Please design the wheel that drives the hollow reducer of a welding robot's torch roll. It meshes with a 45-tooth pinion of module 1 on a centre distance of 60 mm, for a ratio of 5:3.

Datum is the reducer's input face. The input has a 60 mm pilot bore, 3.5 deep, and six M3 threads on a 66 circle. The pinion's teeth lie 1 to 8 mm above that face. A torch liner of 54 mm passes through the middle and turns at a different speed. The chamber is 87 mm across, and its roof, 13 mm above the datum, must clear the screw heads too.

Peak torque is 3.5 N m at up to 3500 rpm, in grease. The shop hobs and hardens gears but doesn't grind teeth. We need 300 a year.

The ratio asks for 75 teeth, so the wheel is 77 mm over its tips and clears the 87 mm chamber. It's turned from 16MnCr5, drilled, hobbed and case hardened. Only the pilot is ground, because it centres the wheel. The flanks stay as hobbed, with the teeth 0.08 mm thin for what hardening moves.

The body is a plain ring 8 mm thick, which covers the pinion's full face. A 3 mm pilot enters the reducer, and the 55 mm bore keeps 0.5 mm from the liner all round.

Six M3 screws pass straight through. Their heads end 11 mm above the reducer, 2 mm under the roof. The tight spot is between screw holes and tooth roots, where about 1.5 mm is left. The tooth force is only 3.5 / 0.0375 ≈ 93 N, so that's accepted.

The model, in CadQuery:

```python
"""A6 gear, the wheel of the torch roll (A6). The reducer's input face is z = 80, and what the brief calls above it lies toward -z."""

import math
import cadquery as cq

SLIP = 0.04
M3_CLEAR = 3.4


def polar(r, angle):
    return r * math.cos(math.radians(angle)), r * math.sin(math.radians(angle))


def ring(pcd, count):
    return [polar(pcd / 2, 360 * k / count) for k in range(count)]


def tooth_flank(module, teeth, backlash, steps=4):
    """(radius, half angle) along an involute flank of 20 degrees, from root to tip."""
    pitch_r, involute = module * teeth / 2, lambda a: math.tan(a) - a
    base_r, root_r, tip_r = pitch_r * math.cos(math.radians(20)), pitch_r - 1.25 * module, pitch_r + module
    half = (math.pi * module / 2 - backlash) / (2 * pitch_r) + involute(math.radians(20))
    radii = [root_r + (tip_r - root_r) * k / steps for k in range(steps + 1)]
    return [(r, math.degrees(half - involute(math.acos(min(base_r / r, 1))))) for r in radii]


def tooth_gaps(module, teeth, backlash, low, high):
    """The tooth gaps of a spur gear with a tooth on +X, as one ring to take out of the blank."""
    flank, step = tooth_flank(module, teeth, backlash), 360 / teeth
    root_r, root_a = flank[0]
    gaps = cq.Workplane("XY", origin=(0, 0, low)).circle(module * (teeth / 2 + 2))
    for k in range(teeth):
        rise = [polar(r, k * step - a) for r, a in flank]
        fall = [polar(r, k * step + a) for r, a in reversed(flank)]
        gaps = (
            gaps.spline(rise)
            .threePointArc(polar(flank[-1][0], k * step), fall[0])
            .spline(fall)
            .lineTo(*polar(root_r, (k + 1) * step - root_a))
        )
    return gaps.close().extrude(high - low)


A6_BORE = 55
A6_GEAR_BOLTS = ring(66, 6)
A6_MODULE, A6_TOOTH_COUNT, A6_BACKLASH = 1, 75, 0.08
A6_TIP_D = A6_MODULE * (A6_TOOTH_COUNT + 2)
A6_TEETH = (72, 80)
CHAMFER = 0.4

# Blank: the toothed disc, its spigot and the bore
gear = (
    cq.Workplane("XY", origin=(0, 0, A6_TEETH[0]))
    .circle(A6_TIP_D / 2)
    .extrude(A6_TEETH[1] - A6_TEETH[0])
    .edges("%CIRCLE")
    .chamfer(CHAMFER)
    .faces(">Z")
    .workplane()
    .circle((60 - SLIP) / 2)
    .extrude(3)
    .faces(">Z")
    .workplane()
    .hole(A6_BORE)
)
gear = gear.faces(">Z").edges("%CIRCLE").chamfer(CHAMFER)
gear = gear.faces("<Z").edges(cq.selectors.RadiusNthSelector(0)).chamfer(CHAMFER)

# Teeth
gear = gear.cut(tooth_gaps(A6_MODULE, A6_TOOTH_COUNT, A6_BACKLASH, *A6_TEETH))

# Bolt holes
gear = (
    gear.faces("<Z")
    .workplane(origin=(0, 0, A6_TEETH[0]))
    .pushPoints(A6_GEAR_BOLTS)
    .hole(M3_CLEAR)
)

result = gear
```
